A delivery robot's base has two steel plates, one above the other, and this part holds them apart. Each robot needs nine, which makes 18,000 a year.

- The lower plate's top and the upper plate's underside are 147 mm apart.
- The plates are 4 mm (lower) and 5 mm (upper) thick, each with a 6.6 mm hole on the post's axis for an M6 x 16 screw.
- Some posts stand beside the battery, whose side is 8.5 mm from their axis. All nine are to be alike.
- Together they pass no more than 400 N down from the loaded robot; reckon with 200 N on one.
- Technicians undo the screws from either end, so the post must not turn with them.

Hexagon bar answers the last point at once: a spanner holds it, and no flats need milling. In 6061-T6 it is faced to 147 mm, then drilled and tapped M6 at both ends.

Across flats it is 14 mm, so its corners reach 8.1 mm from the axis and clear the battery at 8.5 whichever way the post happens to turn. Round the 6 mm thread some 140 mm² of metal is left, and 200 N gives only 1.4 MPa. The load does not set the size; the thread and the spanner do.

The threads are 15 mm deep in 20 mm holes. The screws enter by 12 mm through the lower plate and 11 through the upper, so they never bottom. Both ends are chamfered, which takes the sharp corners off the faces that bear on the plates.

CAD program (CadQuery, mm):

```python
"""Deck post."""

import math
import cadquery as cq

PLATE_Z = 30
PLATE_T = 4
DECK_Z = 181
PLATE_TOP = PLATE_Z + PLATE_T
POST_AF = 14

TAP_DEPTH, DRILL_DEPTH, EDGE = 15, 20, 0.5  # M6 in both ends of the post
POST_L = DECK_Z - PLATE_TOP


def turned(*points):
    """A solid of revolution from (radius, z) corners."""
    return cq.Workplane("XZ").polyline(points).close().revolve(360, (0, 0, 0), (0, 1, 0))


def blind_thread(d, drill):
    """A thread in its hole, with the drill's point, up from the origin."""
    return turned(
        (0, 0),
        (d / 2, 0),
        (d / 2, TAP_DEPTH),
        (drill / 2, TAP_DEPTH),
        (drill / 2, DRILL_DEPTH),
        (0, DRILL_DEPTH + 0.3 * drill),
    )


af = POST_AF
length = POST_L

r = af / 2 - EDGE
thread = blind_thread(6, 5)

result = (
    cq.Workplane("XY")
    .polygon(6, af / math.cos(math.radians(30)))
    .extrude(length)
    .intersect(turned((0, 0), (r, 0), (r + 3, 3), (r + 3, length - 3), (r, length), (0, length)))
    .cut(thread)
    .cut(thread.mirror("XY").translate((0, 0, length)))
)
```
